A hollow, thin-walled arm root, 34 mm high, is clamped between two plates by M4 screws. Tightened to 3 N m, each screw squeezes with about 3.75 kN, which would crush the root. Design the piece that takes this squeeze at each screw. It stands in an 8 mm hole drilled right through the root, and the screw passes down its middle. Both plates must bear on it and on the root together. It must stay in the arm when the arm is taken out in the field. There are 36 in each aircraft, 72,000 a year, so seconds of work count, and so do grams.

The squeeze is pure compression, so a short tube does the job. I choose 5/16 inch 6061-T6 tube, 7.938 mm across with a 1.6 mm wall: it drops into the 8 mm hole with 0.06 mm to spare, and its outside needs no turning. Adhesive in that gap keeps it in the arm.

The bore of 4.74 mm clears the M4 screw. The length is 34 mm, the same as the root's height, so the plates touch both. Each piece is sawn, then faced on a lathe to get that length.

A 0.3 mm chamfer on both outer edges helps it into the hole. It leaves an end face of 24.7 mm². Over the lower plate's 5.4 mm nut holes only 19.4 mm² of that bears, so 3.75 kN gives 193 MPa, against a yield of about 275 MPa. Both ends are alike, so it can't go in the wrong way round.

CAD program (FreeCAD, mm):

```python
"""Spacer. Six are bonded through each arm's root, and take the screws' squeeze off its thin walls."""

import FreeCAD as App
import Part
from FreeCAD import Vector

PLATE_GAP = 34
SPACER_D = 7.938
SPACER_WALL = 1.6
SPACER_CHAMFER = 0.3


def turn_profile(points):
    """The solid that a closed line of (radius, height) sweeps."""
    corners = [Vector(r, 0, h) for r, h in points]
    face = Part.Face(Part.makePolygon(corners + corners[:1]))
    return face.revolve(Vector(0, 0, 0), Vector(0, 0, 1), 360)


r, edge = SPACER_D / 2, SPACER_CHAMFER

result = turn_profile([(r - SPACER_WALL, 0), (r - edge, 0), (r, edge), (r, PLATE_GAP - edge), (r - edge, PLATE_GAP), (r - SPACER_WALL, PLATE_GAP)])
Part.show(result)
```
